- This is the still ring of a self-aligning ball bearing. Measure from the ball plane and the shaft axis.
- Housing seat: a 62 mm sphere centred on the datum, with a grease groove 4 mm wide centred 5 mm to the front. The ring tilts 2° each way and must still take grease.
- It enters the housing edgewise through slots 22 mm wide.
- Balls: nine of 9.525 mm on a 46 mm pitch circle, with 0.02 mm total radial play.
- Cage: 51.2 mm outside, reaching 5.7 mm each side.
- Seals: a washer each side, lying 6.5 mm out. Its rim goes in at 54.9 mm, 1.7 mm high, and is then flared to 55.9 mm.
- Flingers: 54.2 mm discs turning 9 to 9.5 mm out.
- Load: 11.43 kN standing; 2 kN radial with 0.5 kN thrust running.

Rolling contact at these loads needs hard steel, so the ring is 100Cr6: forged, turned, hardened through and ground, with the raceway honed.

A width of 19 mm leaves 1.5 mm each side in the loading slots. The raceway radius is 4.95 mm, 0.52 of the ball's diameter, and leaves a 3.2 mm wall behind it. Its flanks carry thrust both ways. The 52 mm shoulders clear the cage by 0.4 mm.

The 1.5 mm grease hole, drilled while the steel is soft, sits 5 mm from the ball plane. That puts it 0.46 mm outside the raceway's edge and 0.75 mm short of the seal's shoulder. It also centres it on the housing's groove, with 1.25 mm to spare each way for tilt.

Each 55 mm mouth admits the seal's rim and leaves 0.4 mm round the flinger. Behind it a 56 mm groove, 1.7 mm wide, catches the flared rim.

The model, in FreeCAD:

```python
"""Outer ring."""

import math

import FreeCAD as App
import Part
from FreeCAD import Vector

GREASE_OFFSET = 5  # groove and grease hole lie this far before the ball plane
SPHERE_D, OUTER_W, MOUTH_D, OUTER_EDGE = 62, 19, 55, 0.25
SHOULDER_D = 52
BALL_D = 9.525
PITCH_D = 46
RACE_R, RADIAL_PLAY = 4.95, 0.02
RACE_SHIFT = RACE_R - BALL_D / 2 - RADIAL_PLAY / 4
OUTER_RACE = PITCH_D / 2 - RACE_SHIFT
GREASE_HOLE = 1.5
SEAL_Z, SEAL_GROOVE_D, SEAL_GROOVE_W, SEAL_GROOVE_R = 6.5, 56, 1.7, 0.5

sphere_r = SPHERE_D / 2
shoulder_r = SHOULDER_D / 2
mouth_r = MOUTH_D / 2
groove_r = SEAL_GROOVE_D / 2
top = OUTER_W / 2
groove_top = SEAL_Z + SEAL_GROOVE_W
race_z = math.sqrt(RACE_R**2 - (shoulder_r - OUTER_RACE) ** 2)
rim_r = math.sqrt(sphere_r**2 - top**2)
# the outer chamfer is measured along the sphere
edge_angle = math.asin(top / sphere_r) - OUTER_EDGE / sphere_r
edge_r, edge_z = sphere_r * math.cos(edge_angle), sphere_r * math.sin(edge_angle)
fillet_x = groove_r - SEAL_GROOVE_R
fillet_mid = SEAL_GROOVE_R * math.sqrt(0.5)

race = Part.Arc(
    Vector(shoulder_r, 0, -race_z),
    Vector(OUTER_RACE + RACE_R, 0, 0),
    Vector(shoulder_r, 0, race_z),
).toShape()
sphere = Part.Arc(
    Vector(edge_r, 0, edge_z),
    Vector(sphere_r, 0, 0),
    Vector(edge_r, 0, -edge_z),
).toShape()


def side_edges(side):
    """Shoulder, seal groove, mouth and end face, from the race out to the sphere."""
    shoulder = [
        Vector(shoulder_r, 0, side * race_z),
        Vector(shoulder_r, 0, side * SEAL_Z),
        Vector(fillet_x, 0, side * SEAL_Z),
    ]
    groove = [
        Vector(groove_r, 0, side * (SEAL_Z + SEAL_GROOVE_R)),
        Vector(groove_r, 0, side * (groove_top - SEAL_GROOVE_R)),
    ]
    # the outer groove fillet runs right up to the mouth
    mouth = [
        Vector(mouth_r, 0, side * groove_top),
        Vector(mouth_r, 0, side * (top - OUTER_EDGE)),
        Vector(mouth_r + OUTER_EDGE, 0, side * top),
        Vector(rim_r - OUTER_EDGE, 0, side * top),
        Vector(edge_r, 0, side * edge_z),
    ]
    inner_mid = Vector(fillet_x + fillet_mid, 0, side * (SEAL_Z + SEAL_GROOVE_R - fillet_mid))
    outer_mid = Vector(fillet_x + fillet_mid, 0, side * (groove_top - SEAL_GROOVE_R + fillet_mid))
    return (
        Part.makePolygon(shoulder).Edges
        + [Part.Arc(shoulder[-1], inner_mid, groove[0]).toShape()]
        + Part.makePolygon(groove).Edges
        + [Part.Arc(groove[-1], outer_mid, mouth[0]).toShape()]
        + Part.makePolygon(mouth).Edges
    )


section = [race] + side_edges(1) + [sphere] + side_edges(-1)[::-1]
profile = Part.Face(Part.Wire(section))
ring = profile.revolve(Vector(0, 0, 0), Vector(0, 0, 1), 360)

grease_hole = Part.makeCylinder(
    GREASE_HOLE / 2, SPHERE_D / 2, Vector(0, 0, GREASE_OFFSET), Vector(0, 1, 0)
)

result = ring.cut(grease_hole)
Part.show(result)
```
